This gear passes the drive from a pinion to a plastic track wheel. From the inner bearing's face as datum, the pinion (steel, module 2, 40 teeth, 20 degrees) occupies 1.5 to 12.5 mm, with its axis 80 mm away, and the wheel must turn at the same speed. Gear and wheel share an aluminium tube of 42 mm outside diameter, which has a 45 mm flange 2 mm thick at the datum. The wheel's flat plastic face starts at 20 mm. Between 13.5 and 18.5 mm a grease seal for a 70 mm shaft runs on the gear. The largest torque is 48 N·m, when the brake holds, in either direction. It runs in grease at 40 rpm, and the yearly number is 4,000.

Equal speed at 80 mm centres gives 40 teeth of module 2, 84 mm over the tips. The teeth are 12 mm wide and 10.5 mm of them meet the pinion. At 48 N·m the tooth force is 1.2 kN, and 1,200 / (10.5 × 2 × 0.39) makes about 147 MPa at the root. Tempered 42CrMo4 carries that without hardening after cutting, so the gear is turned, reamed and hobbed on its bore, then phosphated.

A 70 mm boss runs out to 20 mm, carries the seal, and ends in a small lead-in for its lip. The bore is recessed over the tube's flange.

Torque shouldn't depend on a bond to the thin tube. Three 6 mm dowels on a 28 mm radius take it straight into the wheel, at 570 N each. That radius leaves 4 mm of steel on both sides of the holes, and 2.2 mm beside the flange's recess.

CAD program (FreeCAD, mm):

```python
"""Wheel gear. The case's seal runs on its boss."""

import math
import FreeCAD as App
import Part
from FreeCAD import Vector

WHEEL_PINS = 3
WHEEL_PIN_R = 28
HUB_D = 42
HUB_FLANGE_D = 45
HUB_FLANGE = 2
MODULE = 2
GEAR_TEETH = 40
BACKLASH = 0.15
GEAR_W, GEAR_BOSS_D, GEAR_L = 12, 70, 20
DOWEL_TIGHT = 5.97
UP = Vector(0, 0, 1)


def polar(r, degrees):
    return Vector(r * math.cos(math.radians(degrees)), r * math.sin(math.radians(degrees)), 0)


def turned(corners):
    """The solid of revolution about z of corners (r, z)."""
    points = [Vector(r, 0, z) for r, z in corners]
    profile = Part.Face(Part.makePolygon(points + points[:1]))
    return profile.revolve(Vector(0, 0, 0), UP, 360)


WHEEL_PIN_PLACES = [polar(WHEEL_PIN_R, 360 / WHEEL_PINS * k) for k in range(WHEEL_PINS)]


def tooth_gaps(teeth):
    """The gaps between involute teeth at 20 degrees, with rounded roots; one tooth stands on +x."""
    pitch = MODULE * teeth / 2
    base, past_tip, root = pitch * math.cos(math.radians(20)), pitch + 1.1 * MODULE, pitch - 1.25 * MODULE
    involute = lambda r: math.degrees(math.sqrt((r / base) ** 2 - 1) - math.acos(base / r))
    half = lambda r: math.degrees((math.pi * MODULE + 2 * BACKLASH) / 4 / pitch) - involute(pitch) + involute(r)
    start = root + 0.45 * MODULE
    radii, foot = [start + (past_tip - start) * k / 4 for k in range(5)], half(start) - math.degrees(0.33 * MODULE / root)
    edges = []
    for way in (-1, 1):
        flank = Part.BSplineCurve()
        flank.interpolate([polar(r, way * half(r)) for r in radii])
        edges.append(flank.toShape())
        edges.append(Part.Arc(polar(start, way * half(start)),
                              polar(root + 0.14 * MODULE, way * (0.72 * half(start) + 0.28 * foot)),
                              polar(root, way * foot)).toShape())
    edges.append(Part.LineSegment(polar(past_tip, -half(past_tip)), polar(past_tip, half(past_tip))).toShape())
    edges.append(Part.LineSegment(polar(root, -foot), polar(root, foot)).toShape())
    gap = Part.Face(Part.Wire(Part.sortEdges(edges)[0]))
    return [gap.rotated(Vector(0, 0, 0), UP, (k + 0.5) * 360 / teeth) for k in range(teeth)]


def gear_blank():
    tip, boss, bore, recess = MODULE * (GEAR_TEETH + 2) / 2, GEAR_BOSS_D / 2, HUB_D / 2, HUB_FLANGE_D / 2 + 0.3
    blank = turned([(recess, 0), (tip, 0), (tip, GEAR_W), (boss, GEAR_W), (boss, GEAR_L - 1.5), (boss - 0.6, GEAR_L), (bore, GEAR_L),
                    (bore, HUB_FLANGE + 0.5), (bore + 0.5, HUB_FLANGE), (recess, HUB_FLANGE)])
    # the seam of the tip cylinder falls in a tooth gap
    return blank.rotated(Vector(0, 0, 0), UP, 180 / GEAR_TEETH)


gear = gear_blank()
gear = gear.cut([gap.extrude(UP * GEAR_W) for gap in tooth_gaps(GEAR_TEETH)])
gear = gear.cut([Part.makeCylinder(DOWEL_TIGHT / 2, GEAR_L, place) for place in WHEEL_PIN_PLACES])

result = gear
Part.show(result)
```
